Join a welding torch's collision sensor to a robot's tool flange, and insulate one from the other.

Datum: centre of the flange face, torch side down.

- Flange: 75 mm across; pilot 55 mm, standing 3 mm down. Six M4 threads, 10 deep, on a 65 mm circle from 0°; 4 mm pin hole on that circle at 90°.
- Sensor: a cup of 100 mm bore, 12 mm deep, with a 2 mm insulating disc on its floor. Eight M4 screws come up on a 92 mm circle from 0°; 4 mm pin on 88 mm at 157.5°.
- A fixed cap lies 8 mm above the flange face.
- Keep a 40 mm cable way open.
- At least 10 mm along any surface between the two sides' screws.
- Load: 6 kg, 100 mm below, tripled for acceleration: 18 N m. Warm, spatter nearby.
- 300 a year.

Phenolic laminate insulates, stays stiff when warm and machines like a soft metal. Nearly every surface is round, so the part is turned, then drilled, tapped and reamed.

Below the flange face it is 12 mm thick. The flange screws bear on 5 mm of it, with heads sunk 3 mm inside the underside. At 0°, where both circles line up, the path to a sensor thread is 3 mm along the counterbore and 7.5 mm across: 10.5 mm. The sensor's threads and both pin holes are blind, so no metal passes through there.

A rim rises 7 mm round the flange, 1 mm short of the fixed cap. It lengthens the path from the sensor's cup to the flange's edge. The 55 mm bore centres on the pilot, and the 99.9 mm outside centres the cup.

At 18 N m the worst flange screw pulls 185 N, which adds at most 8 MPa under its head. Tightening presses harder: 1 N m gives about 1,250 N, or 55 MPa, which the laminate bears and which keeps the joint shut. The 3 N m usual for M4 in steel would give about 166 MPa and could crush the laminate, so tighten these screws to 1 N m.

The part in CadQuery (millimetres):

```python
"""Torch adapter."""

import math
import cadquery as cq

LEAD = 0.5  # lead-in chamfer of seats and spigots
DRILL_POINT = math.tan(math.radians(20)) / 2  # of a 140 degree drill, as a share of its diameter
SLIP = 0.04  # a spigot's clearance, off the shaft
PITCH = 0.7  # M4
TOOL_PCD, TOOL_PIN_ANGLE = 65, 90  # hollow-wrist tool flange: pilots 55 h7 and 45 H7, six M4, 10 deep, a 4 H7 pin hole
SENSOR_PCD = 92
SENSOR_PIN_PCD = 88
SENSOR_PIN_ANGLE = 157.5
ADAPTER_D = 100
ADAPTER_DROP = 12
ADAPTER_SEAT = 5
KEY_PIN = 4


def polar(r, angle):
    return r * math.cos(math.radians(angle)), r * math.sin(math.radians(angle))


# The turned ring, with a lead-in on each edge that stands out
r = ADAPTER_D / 2 - SLIP
outer = [(r - LEAD, -ADAPTER_DROP), (r, -ADAPTER_DROP + LEAD), (r, 7 - LEAD), (r - LEAD, 7)]
bore = [
    (20 + LEAD, -ADAPTER_DROP),
    (20, -ADAPTER_DROP + LEAD),
    (20, -3.5 - LEAD),
    (20 + LEAD, -3.5),
    (27.5, -3.5),
    (27.5, -LEAD),
    (27.5 + LEAD, 0),
    (38, 0),
    (38, 7 - LEAD),
    (38 + LEAD, 7),
]
piece = cq.Workplane("XZ").polyline(outer + bore[::-1]).close().revolve(360, (0, 0), (0, 1))

# Tool screws
piece = (
    piece.faces("<Z").workplane()
    .polarArray(TOOL_PCD / 2, 0, 360, 6)
    .cboreHole(4.5, 8, ADAPTER_DROP - ADAPTER_SEAT)
)

# Sensor screws: M4, 10 deep, over the tap drill
piece = (
    piece.faces("<Z").workplane()
    .polarArray(SENSOR_PCD / 2, 0, 360, 8)
    .cboreHole(4 - PITCH, 4, 10, 10 + 2 * PITCH)
)

# Tool pin and sensor pin: reamed 6 deep, over a pointed drill hole
drill = KEY_PIN - 0.2
pin_hole = (
    cq.Workplane("XZ")
    .polyline([
        (0, 0),
        (KEY_PIN / 2, 0),
        (KEY_PIN / 2, 6),
        (drill / 2, 6),
        (drill / 2, 7),
        (0, 7 + DRILL_POINT * drill),
    ])
    .close()
    .revolve(360, (0, 0), (0, 1))
)
tool_pin = pin_hole.rotate((0, 0, 0), (1, 0, 0), 180).translate((*polar(TOOL_PCD / 2, TOOL_PIN_ANGLE), 0))
sensor_pin = pin_hole.translate((*polar(SENSOR_PIN_PCD / 2, SENSOR_PIN_ANGLE), -ADAPTER_DROP))

result = piece.cut(tool_pin).cut(sensor_pin)
```
